Background: a hub motor's fixed shaft lies in an open slot on top of an aluminium arm. This part closes the slot and keeps the shaft from turning.

- Shaft: 17 mm, with flats above and below, 15 mm apart, 8 mm wide and 40 mm long. The upper flat stands 0.4 mm above the arm.
- Arm's top: 32 mm along the shaft, 52 mm across it.
- Four tapped M6 holes, centred on the slot: 18 mm apart along the shaft, 34 mm across it. The aluminium threads are tightened to 3.5 N m.
- Motor torque: up to 18 N m, both ways.
- Splashes from wet floors.
- 4,000 a year.

The clamp has to work by pressing on the flat, so the part is a plain plate that touches only the shaft and leaves the 0.4 mm gap to the arm open.

At 3.5 N m each M6 screw pulls about 3,500 / (0.2 × 6) = 2.9 kN, together 11.7 kN. To roll on its 8 mm flat the shaft would have to overcome 11.7 kN × 4 mm = 47 N m, well above 18.

That force bends the plate between screws 34 mm apart: 5.85 kN × 15 mm = 88 N m. In a plate 36 mm wide and 10 mm thick this is 146 MPa. At 8 mm it would be 228 MPa, right at the yield of S235, so I choose 10 mm.

The outline, 36 × 54 mm with 4 mm corners, is laser-cut, and the four 6.6 mm holes are drilled. Zinc plating protects it from splashes. Nothing needs bending or milling.

The part in build123d (millimetres):

```python
"""Axle cap."""

from build123d import *

ARM_W = 36
CAP_L = 52
CAP_T = 10
CAP_PITCH = (18, 34)
CLEAR = {3: 3.4, 4: 4.5, 5: 5.5, 6: 6.6}  # clearance holes
SIDES = (-1, 1)


def grid(pitch_x, pitch_y, at=(0, 0)):
    return [(at[0] + s * pitch_x / 2, at[1] + t * pitch_y / 2) for s in SIDES for t in SIDES]


with BuildPart() as cap:
    with BuildSketch():
        RectangleRounded(ARM_W, CAP_L + 2, 4)
        with Locations(grid(*CAP_PITCH)):
            Circle(CLEAR[6] / 2, mode=Mode.SUBTRACT)
    extrude(amount=CAP_T)

result = cap.part
```
